Keep grit, loose leads and fingers out of a steering gear from behind. The datum is the steering axis at the chassis plate's underside: x forward, y toward the pinion, depths downward.

- Large gear: 196 mm over its teeth, depth 22 to 42. It turns, and so do the wheel's supports right below it, which sweep a radius of 97 mm.
- Pinion: centre at x −64.4, y 96.5; 44 mm over its teeth, depth 21 to 41. A 25 mm journal continues down into a lug whose top is at depth 46.
- A chassis leg's rear face is at x −39, from y 106 to 126. Its twin stands opposite, from y −126 to −106.
- M5 threads in the plate: (−97, 56) and (−72, −86).
- A fixed sheet stands at x −120. It is screwed on after the guard.

The guard must go on from the rear with the large gear in place; the pinion follows from above. No load but a careless hand. We need 40 a year.

The shape is two thin curved walls that run into each other, with a lip below. At 40 a year no mould pays, so it is printed in PA12.

The walls are 2.5 mm thick and stand 3 mm off the tooth tips. They hang from the plate to 45 mm depth, 1 mm above the lug. The lip reaches in to a radius of 99.5 mm: it half closes the gap below the gear, yet clears the turning wheel supports. Under the pinion it becomes a floor with a 28 mm hole for the journal.

Everything ends at x −42, 3 mm short of the leg, and the front is open so that the guard slides on from behind. There the pinion's wall would taper to a knife edge, so I cut it off blunt. Two 6 mm thick ears take the screws.

On the side away from the pinion the curved wall ends at y −95 and the leg there begins at y −106. Alone, it would leave a slot of 11 mm, through which a lead or a slim finger could pass to the teeth. So that end of the wall has a flange, 2.5 mm thick and as deep as the wall, from x −44.5 to −42 and out to y −116; it overlaps the leg by 10 mm and leaves a gap of 3 mm.

The model, in CadQuery:

```python
"""Rear guard. Its wall round the pinion ends blunt, beside the leg; the wall's other end has a flange behind the other leg.
The solid's x and y count from the steering axis, and z counts up from the floor: the plate's underside is z = 266.
LEG_X has another origin, from which the steering axis is at AXIS_X."""

import math
import cadquery as cq

CLEAR = {3: 3.4, 4: 4.5, 5: 5.5, 6: 6.6, 8: 9, 10: 11, 12: 13.5}


def circle_of(count, diameter, start=0.0):
    """Places on a pitch circle."""
    turns = [math.radians(start + 360 * k / count) for k in range(count)]
    return [(diameter / 2 * math.cos(t), diameter / 2 * math.sin(t)) for t in turns]


AXIS_X = -135
PLATE_Z = 266
PLATE_Y = 129
LEG_X = (-174, -90)
MODULE = 2
GEAR_TEETH = 96
PINION_TEETH = 20
PINION_ANGLE = 123.75  # on a tooth of the steering gear
PINION_AT = circle_of(1, MODULE * (GEAR_TEETH + PINION_TEETH), PINION_ANGLE)[0]
PINION_BUSH_D = 25
GUARD_Z, GUARD_T, GUARD_GAP, GUARD_EAR, GUARD_WALL_END = 221, 2.5, 3, (20, 6), 15  # the wall's end: y from the pinion
REAR_GUARD_SCREWS = [(-97, 56), (-72, -86)]
GUARD_FLANGE_Y = (-116, -93)  # from its edge, behind the leg, to its root within the wall


def block(x0, x1, y0, y1, z0, z1):
    return cq.Workplane("XY", origin=(x0, y0, z0)).box(x1 - x0, y1 - y0, z1 - z0, centered=False)


def rounds(points, z, d, length):
    """Cylinders that run from the points along z."""
    return cq.Workplane("XY", origin=(0, 0, z)).pushPoints(points).circle(d / 2).extrude(length)


GEAR_OUT_D = MODULE * (GEAR_TEETH + 2)
PINION_OUT_D = MODULE * (PINION_TEETH + 2)


def guard(screws, within):
    """The part of a shroud round gear and pinion that lies within this block."""
    gears = (((0, 0), GEAR_OUT_D / 2), (PINION_AT, PINION_OUT_D / 2))
    shroud = rounds(screws, PLATE_Z, GUARD_EAR[0], -GUARD_EAR[1])
    for at, r in gears:
        shroud = shroud.union(rounds([at], GUARD_Z, 2 * (r + GUARD_GAP + GUARD_T), PLATE_Z - GUARD_Z))
    for at, r in gears:
        shroud = shroud.cut(rounds([at], GUARD_Z + GUARD_T, 2 * (r + GUARD_GAP), PLATE_Z - GUARD_Z))
    return (
        shroud
        .cut(rounds([(0, 0)], GUARD_Z, GEAR_OUT_D + GUARD_GAP, GUARD_T))
        .cut(rounds([PINION_AT], GUARD_Z, PINION_BUSH_D + GUARD_GAP, GUARD_T))
        .cut(rounds(screws, PLATE_Z, CLEAR[5], -GUARD_EAR[1]))
        .intersect(within)
    )


(x, y), end = PINION_AT, LEG_X[0] - AXIS_X - GUARD_GAP
result = (
    guard(REAR_GUARD_SCREWS, block(-PLATE_Y, end, -PLATE_Y, PLATE_Y, GUARD_Z, PLATE_Z))
    .cut(block(x, end, y, y + GUARD_WALL_END, GUARD_Z + GUARD_T, PLATE_Z))
    # shuts the slot between wall and leg on the side away from the pinion
    .union(block(end - GUARD_T, end, *GUARD_FLANGE_Y, GUARD_Z, PLATE_Z))
)
```
